We need the sloping control panel at the front of a benchtop soldering robot, 200 a year. Measure x from the cabinet's centre, y rearward from the post fronts, z from the bench.

It closes a 1.5 mm steel skirt whose outer face runs at y −38 to x ±225, then turns back 42 degrees on a 115 mm radius. The skirt's rim suits a panel leaning back 25 degrees from vertical, with its outer face through y 0, z 172.

Two deck sheets need support along their front edges: underside z 170.5, front y 2, x 57 to 310 on each side. A support, x ±75, front face y 15.5, already carries their inner edges at that height.

Controls, as x and distance down the slope from the line y 0, z 172: 22 mm buttons at (180, 21), (163, 66), (217, 66) and (236, 25); a 12.9 × 19.2 switch at (−212, 37); a temperature controller's face within x −198 to −128, 24 to 77 down. The controller's two fixing holes, for M3, are at (−118, 24) and (−208, 72). A bezel hides the controller's surround: it spans x −250 to −98 at 9.5 down and narrows to x −227 to −121 at 85 down. The stop button gets hard palm blows. An earth strap must attach.

The panel is welded to a steel skirt and takes blows on its stop button, so it is 1.5 mm DC01, laser cut, bent and powder coated with the skirt after welding.

Its lower edge follows the skirt's inner face: straight to x ±225, then curving up towards the posts. That leaves an open corner outside for the weld, which is ground flush.

The top folds back into flanges with their upper face at z 170.5, where the decks rest. They reach y 20, so they would run into the support at y 15.5. They therefore start at x ±76, 1 mm clear of it.

The buttons get 22.3 mm holes. The controller gets one 70 × 53 mm window instead of a hole for each key and lamp, because the bezel covers the surround. Two holes for pressed M3 studs hold the controller, and one for an M4 stud takes the earth strap. All three lie under the bezel, so no fixing shows. The M4 stud and the steel round it on the inside are masked before coating, because powder would insulate the strap.

The part in CadQuery (millimetres):

```python
"""Apron panel."""

from math import cos, radians, sin, tan
import cadquery as cq

SHEET = 1.5
DECK = 172
DECK_UNDER = DECK - SHEET
BULGE, APRON_SLOPE, APRON_RADIUS, APRON_TURN, APRON_STRAIGHT = 38, 25, 115, 42, 225
SLOPE = cq.Plane((0, 0, DECK), (1, 0, 0), (0, -cos(radians(APRON_SLOPE)), sin(radians(APRON_SLOPE))))
BUTTONS = dict(start=(180, -21), reset=(163, -66), stop=(217, -66))     # on the slope, from the line y 0, z 172; down is negative
STOP_BUTTON, BUTTON_HOLE = (236, -25), 22.3
ROCKER, ROCKER_CUT = (-212, -37), (12.9, 19.2)
CONTROLLER_X, CONTROLLER_V, CONTROLLER_STUDS = (-198, -128), (-77, -24), [(-118, -24), (-208, -72)]


def apron_rim(y):
    """Height at which the inner face of the apron's slope stands over y."""
    return DECK + (y - SHEET / cos(radians(APRON_SLOPE))) / tan(radians(APRON_SLOPE))


def apron_station(angle, run=0):
    """A point of the skirt's inner face, round its corner and on along the straight."""
    out = (sin(radians(angle)), -cos(radians(angle)))
    x = APRON_STRAIGHT + out[0] * (APRON_RADIUS - SHEET) - out[1] * run
    y = APRON_RADIUS - BULGE + out[1] * (APRON_RADIUS - SHEET) + out[0] * run
    return cq.Vector(x, y, apron_rim(y))


def apron_run(y):
    return (y - apron_station(APRON_TURN).y) / sin(radians(APRON_TURN))


STAND_HALF = 75
APRON_EARTH = (-232, -25)


def flat(angle, run=0):
    spot = SLOPE.toLocalCoords(apron_station(angle, run))
    return (spot.x, spot.y)


lean = tan(radians(APRON_SLOPE))
corner = (-SHEET * lean, DECK_UNDER)
bend = -SHEET / cos(radians(APRON_SLOPE)) - 2 * SHEET * tan(radians(45 - APRON_SLOPE / 2))    # where the top flange begins
end = flat(APRON_TURN, apron_run(SLOPE.toWorldCoords((0, bend, -SHEET)).y))

slope = (
    cq.Workplane(SLOPE)
    .moveTo(0, flat(0)[1])
    .lineTo(*flat(0))
    .spline([flat(APRON_TURN * k / 8) for k in range(1, 9)], includeCurrent=True)
    .lineTo(*end)
    .lineTo(0, bend)
    .close()
    .extrude(-SHEET)
)

# top flange, with a short leg that runs into the slope
start, length = STAND_HALF + 1, end[0] - 10 - (STAND_HALF + 1)
foot = (corner[0] - 10 * lean, corner[1] - 10)
inner_foot = (foot[0] + SHEET * cos(radians(APRON_SLOPE)), foot[1] - SHEET * sin(radians(APRON_SLOPE)))
inner_corner = (-2 * SHEET * lean + SHEET / cos(radians(APRON_SLOPE)), DECK_UNDER - SHEET)
flange = (
    cq.Workplane("YZ", origin=(start, 0, 0))
    .polyline([(20, DECK_UNDER), corner, foot, inner_foot, inner_corner, (20, DECK_UNDER - SHEET)])
    .close()
    .extrude(length)
)
for point, radius in ((corner, 2 * SHEET), (inner_corner, SHEET)):
    flange = (
        flange.edges("|X")
        .edges(cq.selectors.NearestToPointSelector((start + length / 2, *point)))
        .fillet(radius)
    )

half = slope.union(flange)
panel = half.union(half.mirror("YZ"))

controller = (
    cq.Sketch()
    .push([(sum(CONTROLLER_X) / 2, sum(CONTROLLER_V) / 2)])
    .rect(CONTROLLER_X[1] - CONTROLLER_X[0], CONTROLLER_V[1] - CONTROLLER_V[0])
    .reset()
    .vertices()
    .fillet(2)
)
openings = (
    cq.Workplane(SLOPE)
    .placeSketch(controller)
    .extrude(-SHEET)
    .pushPoints([*BUTTONS.values(), STOP_BUTTON])
    .circle(BUTTON_HOLE / 2)
    .extrude(-SHEET)
    .pushPoints(CONTROLLER_STUDS)
    .circle(1.5)
    .extrude(-SHEET)
    .pushPoints([APRON_EARTH])
    .circle(2)
    .extrude(-SHEET)
    .pushPoints([ROCKER])
    .rect(*ROCKER_CUT)
    .extrude(-SHEET)
)

result = panel.cut(openings)
```
